Two cutters work side by side on a dredging tool and leave a strip of silt between them. This part runs flat under that strip, cuts it loose and guides it back into a suction mouth.

Datum: midway between the cutter axes, which are 720 mm apart. At this level each cutter sweeps a radius of 254 mm. The part is welded under a 20 mm keel plate on the centre line, from 170 mm ahead of the datum to 60 mm behind. Two hood plates also meet its top, 310 mm behind, starting 110 mm either side of the centre. The mouth, 219 mm across, is centred at the same 310 mm.

If the nose hits rock, expect 35 kN up or down at its middle. Abrasive silt all day. One a year.

The cutters shape this plate. It is 270 mm wide at the nose, 240 mm ahead, narrows to 190 mm between the axes, and widens to 300 mm under the mouth. Its slanting edges pass about 261 mm from each cutter's axis, which leaves 7 mm to the sweep.

The nose stands 70 mm beyond the keel. There 35 kN makes 2.45 kN m on a section 247 × 12 mm, or about 410 MPa on average and more beside the keel. Structural steel would bend; 450 HB wear plate does not, and it also lasts longer in silt.

The outline is laser-cut. The nose is then ground at 28° from both faces to a 4 mm land: sharp enough to part silt, blunt enough not to chip. The tail runs on to 420 mm behind, so what the nose lifts cannot drop before the mouth.

The part in CadQuery (millimetres):

```python
"""Share. Undercuts the strip that the cutters leave between them, and leads it into the mouth."""

from math import radians, tan
import cadquery as cq

PLATE_T = 12
SHARE = ((240, 135), (0, 95), (-300, 150), (-420, 150))
BLADE_BEVEL = 28
BLADE_LAND = 4

tip, back = SHARE[0][0], SHARE[-1][0]
bevel_h = (PLATE_T - BLADE_LAND) / 2
bevel_l = bevel_h / tan(radians(BLADE_BEVEL))

# side view of the plate, bevelled from both faces down to the land
side = (
    cq.Workplane("XZ")
    .polyline([
        (back, 0),
        (tip - bevel_l, 0),
        (tip, bevel_h),
        (tip, bevel_h + BLADE_LAND),
        (tip - bevel_l, PLATE_T),
        (back, PLATE_T),
    ])
    .close()
    .extrude(SHARE[-1][1], both=True)
)

share = (
    cq.Workplane("XY")
    .polyline([*SHARE, *[(t, -y) for t, y in reversed(SHARE)]])
    .close()
    .extrude(PLATE_T)
    .intersect(side)
)

result = share
```
